A camera housing on a robot has a small wiper, whose motor sits behind the bonded window. The motor must come out through the rear when it fails. Datum: the housing's axis, where the tilt axis crosses it; x forward.

- Motor: 12 mm wide, 10 mm high, 32 mm long. Its axis is parallel to the housing's, 13 mm inboard and 27 mm below it, with its front face at x = 89.5. Peak torque 0.4 N m.
- The housing's bore is 102 mm, open at the rear from x = −97. Its front wall begins at x = 87, and a socket there can be shaped to suit.
- The camera is fitted afterwards. It stands 26 mm below the axis, from x = −35 to 55, on a rib that reaches 6 mm either side of the middle.
- A lead with an in-line plug, 14 × 12 × 5 mm, must be within reach at the rear.
- Fixing: one screw, driven from the rear.
- 30 a year, without tooling.

The motor sits deep in the housing and hands work at the rear, so the part is a long sled, from x = −84 to 86. A floor 14 mm wide and 5 mm thick runs its whole length, below the camera. At the rear it carries the plug, and a tab there takes the single screw.

At the front, walls 1.7 mm thick enclose the motor above and on one side. The other side stays open: sliding in, the sled passes 1 mm from the camera's rib, and a wall would hit it. The motor has 0.3 mm of room in both directions for the adhesive that fixes it. The enclosed head fits the housing's socket, which takes the torque: 0.4 N m over 14 mm is a force of 29 N.

Printed in PA12, floor, walls and tab are one piece without a tool. Since the head stands higher than the camera's base, the camera has to come out first.

The part in CadQuery (millimetres):

```python
"""Wiper carrier. Slides in from the pod's rear with the motor, whose shaft passes through the seal in the window"""

import cadquery as cq

WALL = 3
POD_FRONT = 95
RING_T = 5
WIPER_AT = (13, -27)
WIPER_MOTOR = 32
WIPER_CASE, WIPER_PLAY, WIPER_FACE = (12, 10), 0.3, POD_FRONT - RING_T - 0.5  # N20
SLED_X = (-84, 86)
SLED_FLOOR = 5
SLED_WALL = 2
SLED_SCREW_DROP = 15.5


def section(x):
    """A workplane across the wiper's carrier at x, about the motor: local x is Y, local y is Z."""
    return cq.Workplane("YZ", origin=(x, *WIPER_AT))


(rear, front), (width, height) = SLED_X, WIPER_CASE
u, v = width / 2, height / 2
head_start = WIPER_FACE - WIPER_MOTOR

floor = (
    section(rear)
    .moveTo(-u, -v - SLED_FLOOR)
    .rect(width + SLED_WALL, SLED_FLOOR, centered=False)
    .extrude(front - rear)
)

# The head is open toward the camera's seat
head = (
    section(head_start)
    .moveTo(-u, -v - SLED_FLOOR)
    .rect(width + SLED_WALL, SLED_FLOOR + height + SLED_WALL, centered=False)
    .extrude(front - head_start)
)
motor = (
    section(rear)
    .moveTo(-u, -v)
    .rect(width + WIPER_PLAY, height + WIPER_PLAY, centered=False)
    .extrude(front - rear)
)

tab = (
    section(rear)
    .moveTo(-4, -SLED_SCREW_DROP - 4)
    .rect(8, SLED_SCREW_DROP + 4 - v, centered=False)
    .extrude(WALL)
)
screw = section(rear).moveTo(0, -SLED_SCREW_DROP).circle(3.2 / 2).extrude(WALL)

result = floor.union(head).cut(motor).union(tab).cut(screw)
```
